- Job: the hinged top cover of a round floor-cleaning robot. It hides the dust bin and opens 95° by hand.
- Datum: robot centre, x forward, z above the floor.
- It rests on a deck at z 73.1, inside a round rim of radius 152.2. The top surface is at z 76.
- Behind it a fixed panel of the same height ends at x −71.3.
- Hinge: two half bearings, open upward until the fixed panel's ribs close them, 5.2 wide, axis at x −79.1, z 69, from y ±112.3 to ±118. Beside them the deck has slots from x −89.1 to −62.7 and y ±84.7 to ±112.3, free below to z 40.
- A rib under the deck, its lower face at z 66.4 and x −56.6 to −53.4, can stop the opening.
- A 36 x 19 button frame, corner radius 5.5, comes through at x 90.
- It carries a 6 x 2 magnet above one at x 130 whose face is at z 70.4, at the bottom of a 9.6 hole in the deck.
- Load: 10 N on the front edge of the open lid.
- Indoors, visible; 100,000 a year.

The hinge axis lies under the fixed panel, so a straight arm would strike that panel's edge. Two goosenecks swing round it instead. Each is 27 mm wide and carries a 5 mm pin that drops into its half bearing. A tail on each arm comes up under the deck's rib at 95°.

10 N at the front edge, 229 mm from the axis, puts about 1.15 N m on each arm. At a mean 4.05 mm thickness that is 1,150/(27 × 4.05²/6) = 16 MPa, which even ABS would carry.

The plate just ahead of each arm decides the material. There, 214 mm from the front edge, it takes 1.07 N m: 1,070/(27 × 2.5²/6) = 38 MPa over the arm's width. ABS yields at about 40 MPa, which leaves nothing for the peak in the corner between plate and arm. So the lid is of polycarbonate, which yields at about 60 MPa, and the corner has a 1 mm fillet. That keeps the peak to about 1.4 times the plain stress, or 53 MPa.

The plate is 2.5 mm thick. Four pads, 0.4 mm high, set its height on the deck. A boss holds the magnet 0.3 mm from its partner, so they pull without touching. The button opening leaves 0.4 mm all round.

It is injection moulded in its final colour, parted at the underside, but along the rear edge at z 75.6, above its bevel; two slides draw the hinge arms. The polycarbonate is dried before moulding and coloured to match the fixed panel. The lid weighs 180 g, 22 g more than in ABS.

CAD program (FreeCAD, mm):

```python
"""Lid, moulded in polycarbonate."""

import math
import FreeCAD as App
import Part
from FreeCAD import Vector

WALL = 2.7  # chassis, deck and shells
LEAN = math.tan(math.radians(0.6))  # draft of hidden walls, ribs and bosses
SIDES = (1, -1)  # left, right
TOP = 76
PANEL_R, PANEL_T = 150, 2.5
PANEL_UNDER = TOP - PANEL_T
SEAM_X, SEAM_GAP = -71, 0.6
BUTTON_X = 90
BEZEL_L = 36
BEZEL_W = 19
BEZEL_CORNER = 5.5
DECK_TOP = 73.1
DECK_UNDER = DECK_TOP - WALL
HINGE_X, HINGE_Z, HINGE_Y, HINGE_ARM, HINGE_PIN, LID_ANGLE = SEAM_X + SEAM_GAP / 2 - 8.4, 69, 85, 27, 5, 95
HINGE_TAIL = 26
HINGE_STOP = 2.6
HINGE_FILLET = 1  # in the corner between plate and arm, where the plate bends most
MAGNET_AT, MAGNET_D, MAGNET_T, MAGNET_SEAT = (130, 0), 6, 2, 6.1


def polar(r, angle, x=0, y=0):
    return x + r * math.cos(math.radians(angle)), y + r * math.sin(math.radians(angle))


def rod(at, d, z0, z1):
    return Part.makeCylinder(d / 2, abs(z1 - z0), Vector(*at, min(z0, z1)))


def bore(at, d, z0, z1, lead=0.3):
    """A straight hole from its mouth at z0 up to z1, with a lead-in chamfer."""
    return rod(at, d, z0, z1).fuse(Part.makeCone(d / 2 + lead, d / 2, lead, Vector(*at, z0)))


def across(points, y0, y1):
    """A face drawn as (x, z), extruded along y."""
    corners = [Vector(x, y0, z) for x, z in points]
    return Part.Face(Part.makePolygon(corners + corners[:1])).extrude(Vector(0, y1 - y0, 0))


def panel_disc():
    disc = Part.makeCone(PANEL_R, PANEL_R - 0.05, PANEL_T, Vector(0, 0, PANEL_UNDER))
    return disc.makeFillet(0.5, [e for e in disc.Edges if e.CenterOfMass.z > TOP - 0.01])


def gooseneck(y, grow=0):
    """The hinge arm swings round the rear panel's edge; its tail is drawn as it lies with the lid open."""
    def on(r, a, centre=(HINGE_X, HINGE_Z)):
        x, z = polar(r, a, *centre)
        return Vector(x, y, z)

    def arc(r, a, b):
        return Part.Arc(on(r, a), on(r, (a + b) / 2), on(r, b)).toShape()

    def line(a, b):
        return Part.LineSegment(a, b).toShape()

    hub, inner, outer, face = 3 + grow, 11.3 - grow, 15.7 + grow, grow - HINGE_STOP
    heel, knee = math.degrees(math.asin(face / outer)) - LID_ANGLE, 5 * grow - 12 - LID_ANGLE
    tail = [on(math.hypot(u, v), math.degrees(math.atan2(v, u)) - LID_ANGLE)
            for u, v in ((HINGE_TAIL + grow, face), (HINGE_TAIL + grow, -5.6 - grow), (15, -6.8 - grow))]
    back = [on(outer, heel), *tail, on(hub, -200)]
    rise = PANEL_UNDER + 0.02 - HINGE_FILLET - HINGE_Z  # of the fillet's centre over the axis; its crest just enters the plate
    root = math.degrees(math.asin(rise / (outer + HINGE_FILLET)))
    centre = polar(outer + HINGE_FILLET, root, HINGE_X, HINGE_Z)
    crest, hollow = [on(HINGE_FILLET, a, centre) for a in (90, 135 + root / 2)]
    return Part.Wire([
        arc(outer, root, heel),
        *(line(a, b) for a, b in zip(back, back[1:])),
        arc(hub, -200, -395),
        line(on(hub, -35), on(inner, knee)),
        arc(inner, knee, 29),
        line(on(inner, 29), crest),
        Part.Arc(crest, hollow, on(outer, root)).toShape(),
    ])


def make_hinge():
    arm = Part.makeLoft([gooseneck(HINGE_Y + y, -1.2 * LEAN * y) for y in (0, HINGE_ARM)], True, True)
    # the arm's inner side is drafted downward from the top
    corners = [Vector(-100, y, z) for y, z in (
        (HINGE_Y, TOP), (HINGE_Y + LEAN * (TOP - 40), 40), (120, 40), (120, TOP))]
    block = Part.Face(Part.makePolygon(corners + corners[:1])).extrude(Vector(100, 0, 0))
    pin = Part.makeCylinder(HINGE_PIN / 2, HINGE_ARM + 4.5, Vector(HINGE_X, HINGE_Y + 1, HINGE_Z), Vector(0, 1, 0))
    return arm.common(block).fuse(pin)


def make_lid():
    edge = SEAM_X + SEAM_GAP / 2
    lid = panel_disc()
    lid = lid.cut(across([(-200, TOP + 1), (edge, TOP + 1), (edge, TOP - 0.4), (edge + 1.3, PANEL_UNDER), (edge + 1.3, 60), (-200, 60)], -200, 200))

    length, width = BEZEL_L + 2 * 0.4, BEZEL_W + 2 * 0.4
    opening = Part.makeBox(length, width, PANEL_T, Vector(BUTTON_X - length / 2, -width / 2, PANEL_UNDER))
    uprights = [e for e in opening.Edges if abs(e.CenterOfMass.z - (PANEL_UNDER + TOP) / 2) < 0.01]
    lid = lid.cut(opening.makeFillet(BEZEL_CORNER + 0.4, uprights))

    hinge = make_hinge()
    parts = [hinge, hinge.mirror(Vector(0, 0, 0), Vector(0, 1, 0))]  # hinges
    parts += [rod((x, s * y), 6, PANEL_UNDER, DECK_TOP) for x, y in ((110, 85), (0, 135)) for s in SIDES]  # pads that rest on the deck
    parts.append(rod(MAGNET_AT, MAGNET_D + 2.8, PANEL_UNDER, DECK_UNDER + 0.3))
    lid = lid.multiFuse(parts).removeSplitter()
    lid = lid.cut(bore(MAGNET_AT, MAGNET_SEAT, DECK_UNDER + 0.3, DECK_UNDER + 0.3 + MAGNET_T))
    return lid.removeSplitter()


result = make_lid()
Part.show(result)
```
